The phase contacts in our 60 A connector are brass tubes slit into four fingers, which relax with heat and age. This part keeps them pressed on the plug's pin.

It sits in a groove round the fingers. The groove's floor is 10.8 mm in diameter and 12.3 wide, and starts 2 mm behind the contact's mouth. The four slits lie at 0, 90, 180 and 270 degrees. Fitting is from the mouth, over a lip of 11.2 diameter, which tapers to 9.6 at its front. Round the groove, an insulating tube leaves 12.2 diameter.

Aim for 16 N from each finger on the pin. The part bears 8 mm behind the tips of the fingers, which are 30 mm long and have to be bent as well, so this takes about 30 N inward on each finger where the part bears. It must stand warmth and damp for the life of the connector. We use 30,000 a year.

An open band suits this: it spreads to pass the lip and bears on all four fingers. I blank it from stainless spring strip and curl it. Steel holds its force at temperatures where brass slowly gives way.

It is 12 mm wide, which fills the groove with 0.3 mm to spare, and 0.4 mm thick. Seated, it measures 11.6 mm outside, so 0.3 mm remains to the tube all round. It covers 330 degrees. The 30 degree gap lies over one slit, so every finger is still covered.

The bending is greatest opposite the gap: 1.414 × 30 N × 5.6 mm = 238 N mm. The section modulus is 12 × 0.4² / 6 = 0.32 mm³, which gives 740 MPa. The strip must be full-hard 301, which yields at about 965 MPa. The band sees more as it passes the lip, and may yield there unless the contact is empty and its fingers are free to close. Half the thickness would see four times as much, about 2,970 MPa, and would yield. The shape is given as seated. The free curl must be tighter, and the force needs a test.

The part in CadQuery (millimetres):

```python
"""Phase spring, drawn with one edge at z = 0 and its gap from 330 to 360 degrees.

Turned 15 degrees on the contact, the gap centres on the slit at 0.
"""

import cadquery as cq

PHASE_PIN = 8
PIN_PLAY = 0.2  # the socket clears the plug's pin, so that only the sprung finger tips touch it
FINGER_T = 1.5
BAND_W = 12
BAND_T = 0.4
BAND_ANGLE = 330
BAND_SEAT = 0.2


def neck_radius(pin):
    return (pin + PIN_PLAY) / 2 + FINGER_T


def band_radius(pin):
    # The spring band sits in a groove and closes the sleeve's four fingers on the plug's pin
    return neck_radius(pin) - BAND_SEAT


r0 = band_radius(PHASE_PIN)

result = (
    cq.Workplane("XZ")
    .moveTo(r0, 0)
    .rect(BAND_T, BAND_W, centered=False)
    .revolve(BAND_ANGLE, (0, 0, 0), (0, 1, 0))
)
```
